A 6.5 kg welding head has to go on a robot's tool face, and the two patterns don't match. Please design the piece between them, 400 a year.

Datum is the robot's tool face. The robot's flange is 63 mm across, that outside being its pilot. It has four M6 threads on a 50 mm circle and a 6 mm dowel hole on that circle at 45°. The head's back is 140 × 152 mm. It has a 32 mm recess, 5 mm deep, M6 threads at (±58, ±16) and a dowel hole in line with the robot's.

The head is closed, so its screws must come from the robot's side. Every millimetre of length and every gram loads the wrist. A knock on the torch brings up to 56 N m before the head's clutch trips. Heads are exchanged in the field and must return to the same position.

The two screw patterns lie at different radii, so one turned piece with a step can serve both. Aluminium 6061-T6 keeps it light.

A 76 mm hub sits on the robot's flange, with a 63 mm recess, 4 mm deep, over the pilot. Above it a 134 mm disc, 12 mm thick, meets the head. The disc stands out past the hub and the robot's flange, so the head's four M6 screws can go in from behind.

The robot's own M6 screws go in first, from the head's side. Their heads are sunk 10 mm, so the head lies flat over them. The piece adds 26 mm between tool face and head.

For repeatable fitting a 32 mm pilot, 4 mm high, centres the head. One reamed 6 mm hole runs right through for a dowel at each end, so both sides share the same angle.

CAD program (CadQuery, mm):

```python
"""Head adapter."""

import math
import cadquery as cq


def polar(radius, degrees):
    return radius * math.cos(math.radians(degrees)), radius * math.sin(math.radians(degrees))


CLEAR = {3: 3.4, 4: 4.5, 5: 5.5, 6: 6.6, 8: 9, 10: 11, 12: 13.5, 16: 18}
BREAK = 0.5  # chamfer on turned edges
PLAY = 0.04  # of a spigot in its pilot bore
TOOL_DOWEL = [polar(25, 45)]
TOOL_DOWEL_D = 6
ADAPTER_H, ADAPTER_D, HEAD_PILOT = 26, 134, 32

flange_r = ADAPTER_D / 2
spigot_r = (HEAD_PILOT - PLAY) / 2
spigot_top = ADAPTER_H + 4
hub_r, recess_r, bore_r = 76 / 2, 63 / 2, 22 / 2

# The corners (r, z) of the turned piece, its outer edges broken
half_section = [
    (recess_r + BREAK, -4),
    (hub_r - BREAK, -4),
    (hub_r, -4 + BREAK),
    (hub_r, 14),
    (flange_r - BREAK, 14),
    (flange_r, 14 + BREAK),
    (flange_r, ADAPTER_H - BREAK),
    (flange_r - BREAK, ADAPTER_H),
    (spigot_r, ADAPTER_H),
    (spigot_r, spigot_top - BREAK),
    (spigot_r - BREAK, spigot_top),
    (bore_r + BREAK, spigot_top),
    (bore_r, spigot_top - BREAK),
    (bore_r, BREAK),
    (bore_r + BREAK, 0),
    (recess_r, 0),
    (recess_r, -4 + BREAK),
]

adapter = cq.Workplane("XZ").polyline(half_section).close().revolve(360, (0, 0), (0, 1))

adapter = (
    adapter.copyWorkplane(cq.Workplane("XY", origin=(0, 0, ADAPTER_H)))
    # tool screws
    .polarArray(50 / 2, 0, 360, 4)
    .cboreHole(CLEAR[6], 11, 10)
    # a dowel stands out of each end
    .pushPoints(TOOL_DOWEL)
    .hole(TOOL_DOWEL_D)
    # head screws
    .rarray(2 * 58, 2 * 16, 2, 2)
    .hole(CLEAR[6])
)

result = adapter
```
